Inside a conveyor roller's turning tube, of 47 mm bore, a standing casing holds motor, electronics and gears in line, carries 3.5 Nm of reaction and passes 16 W of heat to the tube. From its cable end it takes a shaft holder at 0 to 15 mm, a heat sink centred at 102 mm, a stator at 159.5 to 209.5 mm, a ring gear at 228.5 to 257.5 mm and an output holder to 277.5 mm, all up to 39.96 mm across; the output holder's end is chamfered to 37 mm and must be clamped against the ring gear. Three 3 mm spring pins enter the shaft holder at 8 mm and three the ring gear at 254 mm, at 90, 210 and 330°, and glue is injected over the sink (270°) and the stator (184.5 mm, 0°) once all is shut. The other parts weigh 2.0 kg of the 2.5 kg allowed, and 50,000 are needed a year.

Heat and mass choose the material. The casing has to spread 16 W along its length, and 6063 aluminium conducts well and is sold as drawn tube. It weighs 250 g; in steel it would weigh 727 g and take the roller to 2.7 kg.

It is sawn from tube 45 mm outside and 40 mm inside. That leaves 1 mm of air to the turning tube, which costs 16 × 0.001 / (0.028 × 0.040) = 14 K.

One plain bore takes every part, with at least 0.04 mm of play for glue. Ordinary drawn tube can be 0.1 mm under size in the bore, and the stator would then not enter, so the tube must be ordered as pneumatic cylinder tube with its bore held to 40 H9 (40.00 to 40.06 mm). A lead-in at the cable end helps the casing over the motor.

At the output end the wall is thinned to 1 mm over the last 4 mm, so that it can be rolled in over the holder's chamfer. This clamps the holder on the ring gear without screws.

Six 3 mm holes take the pins. At the shaft holder each pin presses on the 2.5 mm wall with 3.5 / (3 × 0.02125) = 55 N, or 7 MPa. Two more holes let the glue in.

The part in FreeCAD (millimetres):

```python
"""Casing."""

import math

import FreeCAD as App
import Part
from FreeCAD import Vector

LEAD_L = 1.5
LEAD_IN = 0.4
BIG = (15, 32, 9, 20.4)
CASING_D, CASING_BORE = 45, 40  # spreads the 16 W of losses along the tube, across 1 mm of air
ROLL_T, ROLL_IN, ROLL_START, ROLL_OVER = 1, 1.5, 4, 0.8  # its thinned rim is rolled over the output holder, and clamps the stack
LIP = 2
HOLDER_L = 12
PIN_D = 3
PIN_FLOOR = 17.5
PIN_ANGLES = (90, 210, 330)
BOARD_START = 17
CARRIER_L = 130
SINK_MID = 73
STATOR_L = 50
SHIELD_L = 19
REBATE_L = 1.5
RING_L = 29
RING_NOTCH = 7
X_HOLDER = 22
X_CARRIER = X_HOLDER + HOLDER_L
X_BOARD = X_CARRIER + BOARD_START
X_MOTOR = X_CARRIER + CARRIER_L - REBATE_L
X_STATOR = X_MOTOR + SHIELD_L
X_RING = X_STATOR + STATOR_L + SHIELD_L
X_OUTPUT = X_RING + RING_L
X_HUB = X_OUTPUT + 2 * BIG[2]
X_CASING_END = X_HUB + LIP  # the output bearings are clamped between their holder's lip and the ring gear
X_PINS = (X_HOLDER + 8, X_OUTPUT - RING_NOTCH / 2)
GLUE_PORTS = [(X_BOARD + SINK_MID, 270), (X_STATOR + STATOR_L / 2, 0)]  # under the sink and over the stator's groove: place, angle
CASING_HOLES = [(x - X_HOLDER, a) for x, a in [(x, a) for x in X_PINS for a in PIN_ANGLES] + GLUE_PORTS]
CASING_L = X_CASING_END - X_HOLDER


def section(*points):
    """Half section of a round piece, from (radius, z) corners."""
    corners = [Vector(x, 0, z) for x, z in points]
    return Part.Face(Part.makePolygon(corners + corners[:1]))


def radial_holes(places):
    """Drillings for the casing's spring pins and glue, each at a height and an angle."""
    holes = []
    for z, a in places:
        out = Vector(math.cos(math.radians(a)), math.sin(math.radians(a)), 0)
        holes.append(Part.makeCylinder(PIN_D / 2, CASING_D - PIN_FLOOR, out * PIN_FLOOR + Vector(0, 0, z), out))
    return holes


closed = True

r, bore, rim, bend = CASING_D / 2, CASING_BORE / 2, CASING_BORE / 2 + ROLL_T, CASING_L - ROLL_IN
straight = [(rim, CASING_L + ROLL_OVER), (bore, CASING_L + ROLL_OVER)]
rolled = [(rim, bend + 0.4 * ROLL_T), (bore - ROLL_IN + 0.7 * ROLL_T, CASING_L + 0.7 * ROLL_T), (bore - ROLL_IN, CASING_L), (bore, bend)]
profile = section((bore, LEAD_L), (bore + LEAD_IN, 0), (r, 0), (r, CASING_L - ROLL_START), (rim, CASING_L - ROLL_START),
                  *(rolled if closed else straight))
casing = profile.revolve(Vector(0, 0, 0), Vector(0, 0, 1), 360)
casing = casing.cut(radial_holes(CASING_HOLES))

result = casing
Part.show(result)
```
